A cap clamps a robot's plastic wheel onto its hub from outside. Depths are measured inward from the wheel's outer face.

- The wheel has a round seat, 14.2 mm wide and 5 deep. In its floor is a 12 mm bore with two flats 8 apart.
- The hub's spigot ends at 5.5 in that bore and has an M4 thread, 10 deep. The wheel may be moulded up to 0.4 short, and the cap must still press on the wheel and not on the spigot.
- Screw: M4 x 10 socket cap, head 7 x 4 mm, pulling with 500 N. It needs at least 6 mm of thread and may stand out 1 mm at most.
- The wheel is ABS; keep the pressure on it below 12 MPa.
- Indoor use, 4,000 a year.

The pressure on the ABS sets the diameter. A 14 mm disc just fits the seat, and with its edge chamfered it bears on 53 mm2 round the flatted bore: 500 / 53 = 9.4 MPa.

It is 5 mm thick, so it fills the seat to the wheel's face. Its flat underside rests on the seat's floor, 0.5 mm short of the spigot, and a wheel 0.4 short still gets clamped.

An 8 mm counterbore, 3.5 deep, takes the screw head, which stands 0.5 mm out. The floor left under the head is 1.5 mm thick. In shear round the head it sees 500 / (3.14 x 7 x 1.5) = 15 MPa, little for 6061-T6, and it lets the screw reach 8 mm into the spigot. The screw hole is 4.5 mm.

Every surface is round about one axis, so the cap is turned from bar in two clampings.

The part in build123d (millimetres):

```python
"""Hub cap. Its face is at z = 0. Its underside presses the wheel onto the hub."""

from build123d import *

M4_CLEAR = 4.5
EDGE_BREAK = 0.3
HUB_SEAT_DEPTH = 5
COLLAR_D = 14
CAP_BORE_D, CAP_BORE_DEPTH = 8, 3.5
UNDER = (Align.CENTER, Align.CENTER, Align.MAX)

with BuildPart() as cap:
    Cylinder(COLLAR_D / 2, HUB_SEAT_DEPTH, align=UNDER)
    Hole(CAP_BORE_D / 2, CAP_BORE_DEPTH)
    chamfer(cap.edges().filter_by(GeomType.CIRCLE).group_by(Axis.Z)[-1] + cap.edges().group_by(Axis.Z)[0], EDGE_BREAK)
    Hole(M4_CLEAR / 2)

result = cap.part
```
